Each wiping pad of a window cleaning robot is driven through a worm, which turns at up to 12,000 rpm in both directions in a greased case. The datum is the motor's mounting face, from which a 2.3 mm shaft stands out by 12 mm when it is in the middle of its 0.6 mm end play. The mating acetal wheel has 44 teeth of module 0.8, cut for a right-hand, single-start worm of 7 mm pitch diameter; its axis crosses 20 mm from the datum and 21.2 mm to the side, and its tip radius is 18.5 mm. A ball bearing of 3 x 7 x 3 mm, held in the case with its near face at 30 mm, must take all the thrust, up to 30 N either way when a pad jams, so that the motor takes none. The quantity is 120,000 a year.

The thread, the bore and the bearing seat must run true to each other at 12,000 rpm, so I turn all three in one chucking. Free-cutting brass C360 suits that, and it runs well against acetal.

The worm starts 3 mm from the motor's face, and the lengths below count from there. Its bore of 2.28 mm presses on the shaft, which bottoms at a depth of 9 mm, so the press needs no gauge. The thread is 8.6 mm across and runs from 12 to 22 mm, centred on the wheel at 17 mm. Beside it the hub is 4.8 mm and the neck 4.2 mm across, and both pass under the wheel's teeth.

A shoulder at 27 mm meets the bearing's near face. The 3.005 mm journal presses into its bore, and a groove 1.9 mm across behind it takes a clip, so thrust is held both ways. At 30 N the groove's core carries 30 / 2.8 mm² = 11 MPa.

The model, in build123d:

```python
"""Worm. Along z from its hub; single start, right hand."""

from math import asin, cos, degrees, pi, radians, tan
from build123d import *

MODULE = 0.8
WORM_D = 7
WORM_ANGLE = degrees(asin(MODULE / WORM_D))
WHEEL_MODULE = MODULE / cos(radians(WORM_ANGLE))
WORM_LEAD = pi * WHEEL_MODULE
MOTOR_SHAFT_L = 12
MOTOR_Y = 0.5
WORM_Y = 3.5
WORM_HUB_D, WORM_HUB_L, WORM_END, WORM_NECK_D, WORM_SHOULDER, WORM_L = 4.8, 12, 22, 4.2, 27, 31.4  # lengths from the hub's end
WORM_GAP, WORM_BORE, WORM_DRILL = 0.6, 2.28, 2.15  # width of the thread's root; pressed on the 2.3 motor shaft
WORM_BORE_L = MOTOR_Y + MOTOR_SHAFT_L - WORM_Y  # the shaft bottoms in it, and the armature then floats in the middle of its end play
BEARING = (3, 7, 3)
JOURNAL_D = 3.005
CLIP_T = 0.5
CLIP_GROOVE_D = 1.9
CUT = Mode.SUBTRACT


def post(at, root, tip, d, draft=1.0):
    """A round boss or core pin from height root to height tip, d across at its tip."""
    high = abs(tip - root)
    base = Plane((*at, root), z_dir=(0, 0, tip - root))
    return Solid.make_cone(d / 2 + high * tan(radians(draft)), d / 2, high, base) if draft else Solid.make_cylinder(d / 2, high, base)


def turned(*section):
    """A body of revolution about z, from (radius, height) corners."""
    return Solid.revolve(Face(Wire.make_polygon([(r, 0, z) for r, z in section])), 360, Axis.Z)


tip, root, hub, neck, journal = WORM_D / 2 + MODULE, WORM_D / 2 - 1.25 * MODULE, WORM_HUB_D / 2, WORM_NECK_D / 2, JOURNAL_D / 2
start, flare, clip = WORM_HUB_L - WORM_LEAD, WORM_GAP / 2 + (tip + 0.1 - root) * tan(radians(20)), WORM_SHOULDER + BEARING[2]
with BuildPart() as groove:
    with BuildSketch(Plane.XZ):
        Polygon((root, -WORM_GAP / 2), (tip + 0.1, -flare), (tip + 0.1, flare), (root, WORM_GAP / 2), align=None)
    sweep(path=Edge.make_helix(WORM_LEAD, WORM_LEAD, root), is_frenet=True)
with BuildPart() as worm:
    add(turned((0, 0), (hub, 0), (hub, WORM_HUB_L), (tip, WORM_HUB_L), (tip, WORM_END), (neck, WORM_END), (neck, WORM_SHOULDER), (journal, WORM_SHOULDER), (journal, WORM_L - 0.3), (journal - 0.3, WORM_L), (0, WORM_L)))
    add(turned((CLIP_GROOVE_D / 2, clip), (neck, clip), (neck, clip + CLIP_T + 0.05), (CLIP_GROOVE_D / 2, clip + CLIP_T + 0.05)), mode=CUT)
    for k in range(6):
        add(Pos(0, 0, start + k * WORM_LEAD) * groove.part, mode=CUT)
    add([post((0, 0), 0, WORM_BORE_L, WORM_DRILL, 0), post((0, 0), 0, WORM_BORE_L - 0.5, WORM_BORE, 0), post((0, 0), 0, 0.3, WORM_BORE, 45)], mode=CUT)

result = worm.part
```
